A window opener stores its steel chain in a hairpin. This part guides the chain's outer side. Measure x from the unit's left end, y from its centre line, z from its underside.

- Rivets run at y ±23.05 and round a turn centred on x 56; the chain's mid-height is z 12.
- Rollers are 10 mm across. The chain's back lies 11.5 mm outside the rivets and has a 3.2 mm slot along it. With rivet heads the chain is 14.2 mm high.
- A steel rail takes over at x 324: z 11 to 13, its face at y 28.15.
- The tray below has its floor at z 4.6; screw posts at x 24, y ±30, tops at z 11; and pockets 13.6 × 1.4 mm, 2.2 deep, at x 110, 210 and 305, y ±35.7.
- Room: y ±38.2, z up to 22.2.
- Speed 23 mm/s, greased, indoors, 10,000 a year.

Steel rollers slide and roll along this wall on every stroke, so it is moulded in acetal, which runs quietly and with little friction against steel.

The shape is one hairpin wall, about 2.5 mm thick and 17 mm high. A 2 mm rib on its inside enters the slot in the chain's back with 0.6 mm to spare on each side. The rib's face continues the steel rail's line, 0.1 mm outside the rollers, and leads them round the turn.

Two ears at the closed end take the screws. The long legs would spread under the chain, so three tenons on each, 12 × 1.2 mm, stand in the tray's pockets. These are longer than the tenons, so the legs can still grow with heat. The free ends stop at x 323, 1 mm short of the rail.

The mould parts under the rib, and its gate at the crown fills both legs alike.

CAD program (CadQuery, mm):

```python
"""Magazine liner. A hairpin wall whose rib carries on from the guide rail, and leads the rollers round the turn."""

import math
import cadquery as cq

WIDTH = 80
DRAFT = 1  # mouldings
PITCH = 20
CHAIN_Z = 12
ROLLER_D = 10
SPROCKET_X = 368
SPROCKET_TEETH = 7
TRACK_R = PITCH / 2 / math.sin(math.pi / SPROCKET_TEETH)  # the sprocket's pitch radius, and half the runs' distance
RAIL_R, RAIL_T = TRACK_R + ROLLER_D / 2 + 0.1, 2  # the face that the rollers run on
TRACK_OUT = 35
TURN_X = 56  # centre of the magazine's turn
UNIT_Z = 2.4
FLOOR_Z = 4.6
RAIL_Z, RAIL_TOP = CHAIN_Z - RAIL_T / 2, CHAIN_Z + RAIL_T / 2
UNIT_Y = 37.7
BASE_START = -44
LINER_END = SPROCKET_X + BASE_START - 1
LINER_TOP, LINER_SCREWS, TENONS, TENON_LONG, TENON_T = 21.6, [(24, -30), (24, 30)], (110, 210, 305), 12, 1.2


def track(radius, end, z0, z1, taper=0):
    """All that lies within radius of the magazine's centre line, from its turn to x = end, drawn from z0 to z1, up or down, narrowing by the taper."""
    return (
        cq.Workplane("XY", origin=(0, 0, z0))
        .moveTo(TURN_X, -radius)
        .lineTo(end, -radius)
        .lineTo(end, radius)
        .lineTo(TURN_X, radius)
        .threePointArc((TURN_X - radius, 0), (TURN_X, -radius))
        .close()
        .extrude(z1 - z0, taper=taper)
    )


LINER_OUT, LINER_EAR_Z = UNIT_Y - 0.1, RAIL_Z

# screw ears, rooted in the rib
ears = (
    cq.Workplane("XY", origin=(0, 0, LINER_EAR_Z))
    .pushPoints([(x + 5.75, y) for x, y in LINER_SCREWS])
    .rect(20.5, 9)
    .extrude(RAIL_T)
    .edges("|Z")
    .fillet(4)
    .pushPoints(LINER_SCREWS)
    .circle(3.2 / 2)
    .cutThruAll()
)

tenons = (
    cq.Workplane("XY", origin=(0, 0, UNIT_Z + 0.1))
    .pushPoints([(x, side * (TRACK_OUT + 0.1 + TENON_T / 2)) for x in TENONS for side in (-1, 1)])
    .rect(TENON_LONG, TENON_T)
    .extrude(FLOOR_Z - UNIT_Z - 0.1)
)

# the open end, cut square
end_trim = cq.Workplane("XY").box(5, WIDTH, LINER_TOP + 1, centered=(False, True, False)).translate((LINER_END, 0, 0))

liner = (
    track(LINER_OUT, LINER_END + 1, RAIL_Z, FLOOR_Z, DRAFT / 2)
    .union(track(LINER_OUT, LINER_END + 1, RAIL_Z, LINER_TOP, DRAFT / 2))
    .union(ears)
    .cut(track(TRACK_OUT + 0.1, LINER_END + 5, FLOOR_Z, RAIL_Z, DRAFT / 2))
    .cut(track(TRACK_OUT + 0.1, LINER_END + 5, LINER_TOP, RAIL_TOP, DRAFT / 2))
    .cut(track(RAIL_R, LINER_END + 5, RAIL_Z, RAIL_TOP))
    .cut(end_trim)
    .union(tenons)
)

result = liner
```
